We need 100,000 top cases a year for a micro servo: the piece that covers the gears, steadies the output and hangs the servo on its mount. In mm, with heights from the servo's base and x from mid-length on the centre line, it sits on a 23 × 11.5 case at 15.8, whose two lips, 5.4 wide with outer faces at x = ±10.45, rise inside its end walls to 16.6 and locate it. Four 1 mm screws come up at (±9.9, ±4.15) to 18.9. The mount touches at 16.5, with 1.7 screws at x = ±14. Wheels of 9.15 turn at x = −0.25 up to 19.2 and at x = 5.75 up to 21.85. A 4.03 pinion at x = −0.25 reaches 22.6, on a 1.2 pin ending at 23.5. A 5.7 bush at x = 5.75 has its flange between 22 and 23. The output's 30° lug, at radii 3.2 to 4.5 and up to 22.85, faces +x at centre and must stop at ±90° under 99 mN m. An arm's hub lands on the output at 24.3; beyond the hub the arm sweeps above 25.3.

Only the output wheel and the last pinion stand high, so the case stops at a shoulder at 20.5 mm and two round lobes rise from it to 24: 11.4 mm across over the wheel, 6.4 over the pinion. That leaves walls of about 1 mm and running room inside. A domed pip lifts the roof to 24.6 over the pin, which keeps 1 mm above the middle of its seat, thinning to 0.6 at the seat's corner, and still clears the arm.

It is one polycarbonate moulding. The mould parts at the ears' underside, where the body is widest, and the gate is in the back wall, away from the ears' holes.

The stops begin 105 degrees from +x, which is the travel plus half the lug. Each is tied to roof and wall. The lug meets them over 0.85 × 1.3 mm, about 23 MPa at 99 mN m.

The pin's seat has 0.02 mm of play. Screw pilots are 0.85 mm wide and 3.6 deep, so the screws form their own threads.

The model, in CadQuery:

```python
"""Top case."""

import math
import cadquery as cq

LENGTH, WIDTH, CORNER_R = 23, 11.5, 1.3
WALL, DRAFT = 1, 0.5  # the least wall that polycarbonate fills
EDGE_R, ROOT_R = 0.4, 0.25
HIGH_SEAM = 15.8
SHOULDER = 20.5
TOWER_TOP = 24
SHOULDER_UNDER = SHOULDER - WALL
ROOF_UNDER = TOWER_TOP - WALL
PLAY = 0.05  # a side at lips, on the diameter between crush ribs, and at each thrust face of the gears
SEAT_PLAY = 0.02  # on the diameter, at the seats and sleeves that set the distances between the shafts
LEAD_IN, BORE_CHAMFER = 0.3, 0.12
OUTPUT_X = 5.75
CENTRES = 6
PIN_X = OUTPUT_X - CENTRES
TRAVEL = 90  # to each side of centre
EAR_Z, EAR_T, EAR_SPAN, EAR_ROOT_W, EAR_TIP_W, EAR_R = 16.5, 1, 32, 8.8, 7.6, 1.2
MOUNT_PITCH, MOUNT_HOLE_D = 28, 2  # for two 1.7 mm mounting screws
TOWER_D = 11.4
LOBE_D = 6.4
PIP_D, PIP_H = 2.1, 0.6
COLLAR_D, COLLAR_H = 6.4, 0.1
MARK_DEPTH = 0.05
SHOULDER_MARK_D, SHOULDER_MARK_AT = 2.4, (-8.8, 2.9)
LOBE_MARK_D, LOBE_MARK_AT = 1.8, (-3.2, 3.7)
EAR_MARK_D, EAR_MARK_Y = 1.8, 2.5
TOWER_MARK_D, TOWER_MARK_X = 1.4, 1.75
PANEL_X = -5  # the shoulder steps down by MARK_DEPTH from here to the -x end
SCREW_INSET = 1.6
SCREW_X, SCREW_Y = LENGTH / 2 - SCREW_INSET, WIDTH / 2 - SCREW_INSET
SCREW_PLACES = [(sx * SCREW_X, sy * SCREW_Y) for sx in (-1, 1) for sy in (-1, 1)]
PILOT_D = 0.85
PILOT_DEPTH = 3.6
BOSS_R = 1.4
PIN_D = 1.2
PIN_BOSS_D = 2.5
PIN_SEAT_TOP = TOWER_TOP + PIP_H - WALL
GEAR_3_TOP = 22.6
LUG_INNER_R, LUG_ANGLE, STOP_ANGLE = 3.2, 30, 25
LUG_H = 1  # of lug and stops, which overlap by 0.85
BUSH_D = 5.7


def lean(height):
    """What a wall loses to its draft over that height."""
    return height * math.tan(math.radians(DRAFT))


def plan(z):
    """The case's outline at height z."""
    outline = cq.Sketch().rect(LENGTH, WIDTH).vertices().fillet(CORNER_R)
    return cq.Workplane(origin=(0, 0, z)).placeSketch(outline)


def corner_blocks(radius):
    """Four blocks that reach from outside the corners to radius round each screw."""
    reach = 2 * SCREW_INSET
    return (
        cq.Sketch()
        .rarray(2 * (SCREW_X + reach), 2 * (SCREW_Y + reach), 2, 2)
        .rect(2 * (reach + radius), 2 * (reach + radius))
        .reset()
        .vertices()
        .fillet(radius)
    )


def room(mouth, end, inset, radius):
    """The drafted inside of the case from height mouth to end, between its screw columns."""
    height = end - mouth
    columns = (
        cq.Workplane(origin=(0, 0, end))
        .placeSketch(corner_blocks(radius + lean(height)))
        .extrude(-height, taper=DRAFT)
    )
    return (
        cq.Workplane(origin=(0, 0, mouth))
        .rect(LENGTH - 2 * inset, WIDTH - 2 * inset)
        .extrude(height, taper=DRAFT)
        .faces(">Z")
        .edges()
        .fillet(ROOT_R)
        .cut(columns)
    )


def sector(z, x, inner, outer, start, angle):
    """Part of a ring about (x, 0) at height z, from start through angle."""

    def at(radius, degrees):
        return radius * math.cos(math.radians(degrees)), radius * math.sin(math.radians(degrees))

    middle, end = start + angle / 2, start + angle
    return (
        cq.Workplane(origin=(x, 0, z))
        .moveTo(*at(inner, start))
        .lineTo(*at(outer, start))
        .threePointArc(at(outer, middle), at(outer, end))
        .lineTo(*at(inner, end))
        .threePointArc(at(inner, middle), at(inner, start))
        .close()
    )


def rims(part, diameter, z):
    """The round edges of that diameter at height z."""
    return part.edges("%CIRCLE").filter(
        lambda e: abs(2 * e.radius() - diameter) < 0.02 and abs(e.Center().z - z) < 0.001
    )


def rods(points, diameter, z, height):
    """Upright cylinders at the points, from height z."""
    return cq.Workplane(origin=(0, 0, z)).pushPoints(points).circle(diameter / 2).extrude(height)


def drum(x, diameter, z, top, edge_r=0):
    """A drafted round tower, lobe or room about (x, 0)."""
    body = cq.Workplane(origin=(x, 0, z)).circle(diameter / 2).extrude(top - z, taper=DRAFT)
    if edge_r:
        body = body.faces(">Z").edges().fillet(edge_r)
    return body


def lobe(x, diameter):
    """A lobe of the tower, blended into the shoulder and trimmed flush with the case's sides."""
    body = drum(x, diameter, SHOULDER_UNDER, TOWER_TOP, EDGE_R).union(
        rods([(x, 0)], diameter + 2 * ROOT_R, SHOULDER_UNDER, WALL)
    )
    body = rims(body, diameter - 2 * lean(WALL), SHOULDER).fillet(ROOT_R)
    return body.intersect(plan(EAR_Z).extrude(TOWER_TOP + PIP_H - EAR_Z, taper=DRAFT))


# Body, widest at the ears' underside, where the mould parts
case = (
    plan(EAR_Z)
    .extrude(SHOULDER - EAR_Z, taper=DRAFT)
    .faces(">Z")
    .edges()
    .fillet(EDGE_R)
    .union(plan(HIGH_SEAM).extrude(EAR_Z - HIGH_SEAM))
    .cut(
        cq.Workplane(origin=(PANEL_X - LENGTH, 0, SHOULDER - MARK_DEPTH)).box(
            LENGTH, 2 * WIDTH, WALL, centered=(False, True, False)
        )
    )
)

# Ears, blended into the end walls
root = LENGTH / 2 - WALL / 2
ear = (
    cq.Workplane(origin=(0, 0, EAR_Z))
    .polyline(
        [
            (root, -EAR_ROOT_W / 2),
            (EAR_SPAN / 2, -EAR_TIP_W / 2),
            (EAR_SPAN / 2, EAR_TIP_W / 2),
            (root, EAR_ROOT_W / 2),
        ]
    )
    .close()
    .extrude(EAR_T)
    .edges("|Z and >X")
    .fillet(EAR_R)
    .faces(">Z")
    .edges()
    .fillet(EDGE_R / 2)
)
blend_x = LENGTH / 2 - lean(2 * EAR_T) + ROOT_R
bend = ROOT_R * math.sqrt(0.5)
blend = (
    cq.Workplane("XZ", origin=(0, 0, EAR_Z + EAR_T))
    .moveTo(-blend_x, 0)
    .lineTo(blend_x, 0)
    .threePointArc((blend_x - bend, ROOT_R - bend), (blend_x - ROOT_R, ROOT_R))
    .lineTo(ROOT_R - blend_x, ROOT_R)
    .threePointArc((bend - blend_x, ROOT_R - bend), (-blend_x, 0))
    .close()
    .extrude(EAR_ROOT_W / 2 - EDGE_R, both=True)
)
case = case.union(ear).union(ear.rotate((0, 0, 0), (0, 0, 1), 180)).union(blend)
case = case.cut(rods([(-MOUNT_PITCH / 2, 0), (MOUNT_PITCH / 2, 0)], MOUNT_HOLE_D, EAR_Z, EAR_T))
case = rims(case, MOUNT_HOLE_D, EAR_Z + EAR_T).chamfer(BORE_CHAMFER)

# Tower over the output wheel, lobe over the last pinion, pip over the pin, collar round the bush
pip_r = ((PIP_D / 2) ** 2 + PIP_H**2) / (2 * PIP_H)
case = (
    case.union(lobe(OUTPUT_X, TOWER_D))
    .union(lobe(PIN_X, LOBE_D))
    .union(cq.Workplane(origin=(PIN_X, 0, TOWER_TOP + PIP_H - pip_r)).sphere(pip_r))
    .union(drum(OUTPUT_X, COLLAR_D, TOWER_TOP, TOWER_TOP + COLLAR_H, COLLAR_H / 2))
)

# Gear room, and the rooms in tower and lobe
case = (
    case.cut(room(HIGH_SEAM, SHOULDER_UNDER - MARK_DEPTH, WALL, BOSS_R))
    .cut(drum(OUTPUT_X, TOWER_D - 2 * WALL + 2 * lean(SHOULDER_UNDER - HIGH_SEAM), HIGH_SEAM, ROOF_UNDER))
    .cut(drum(PIN_X, LOBE_D - 2 * WALL, SHOULDER_UNDER - MARK_DEPTH, ROOF_UNDER))
)

# Two stops, tied to roof and wall, for the output gear's lug
for start in (TRAVEL + LUG_ANGLE / 2, -TRAVEL - LUG_ANGLE / 2 - STOP_ANGLE):
    case = case.union(
        sector(ROOF_UNDER - LUG_H, OUTPUT_X, LUG_INNER_R, (TOWER_D - WALL) / 2, start, STOP_ANGLE).extrude(LUG_H)
    )

# Seats of the pin and the bush
boss_z = GEAR_3_TOP + PLAY
case = case.union(rods([(PIN_X, 0)], PIN_BOSS_D, boss_z, ROOF_UNDER - boss_z))
case = case.cut(rods([(PIN_X, 0)], PIN_D + SEAT_PLAY, boss_z, PIN_SEAT_TOP - boss_z))
case = rims(case, PIN_D + SEAT_PLAY, boss_z).chamfer(LEAD_IN / 2)
case = case.cut(rods([(OUTPUT_X, 0)], BUSH_D + PLAY, ROOF_UNDER, WALL + COLLAR_H))
case = rims(case, BUSH_D + PLAY, ROOF_UNDER).chamfer(BORE_CHAMFER)

# Pilot holes of the case screws
case = case.cut(rods(SCREW_PLACES, PILOT_D, HIGH_SEAM, PILOT_DEPTH))
case = rims(case, PILOT_D, HIGH_SEAM).chamfer(BORE_CHAMFER)

# Round tool marks on shoulder, ears and tower
for diameter, (x, y), z in (
    (SHOULDER_MARK_D, SHOULDER_MARK_AT, SHOULDER - MARK_DEPTH),
    (LOBE_MARK_D, LOBE_MARK_AT, SHOULDER),
):
    case = case.cut(rods([(x, y), (x, -y)], diameter, z, -MARK_DEPTH))
ear_marks = [(sx * MOUNT_PITCH / 2, sy * EAR_MARK_Y) for sx in (-1, 1) for sy in (-1, 1)]
case = case.cut(rods(ear_marks, EAR_MARK_D, EAR_Z, MARK_DEPTH))
case = case.cut(rods([(TOWER_MARK_X, 0)], TOWER_MARK_D, TOWER_TOP, -MARK_DEPTH))

result = case
```
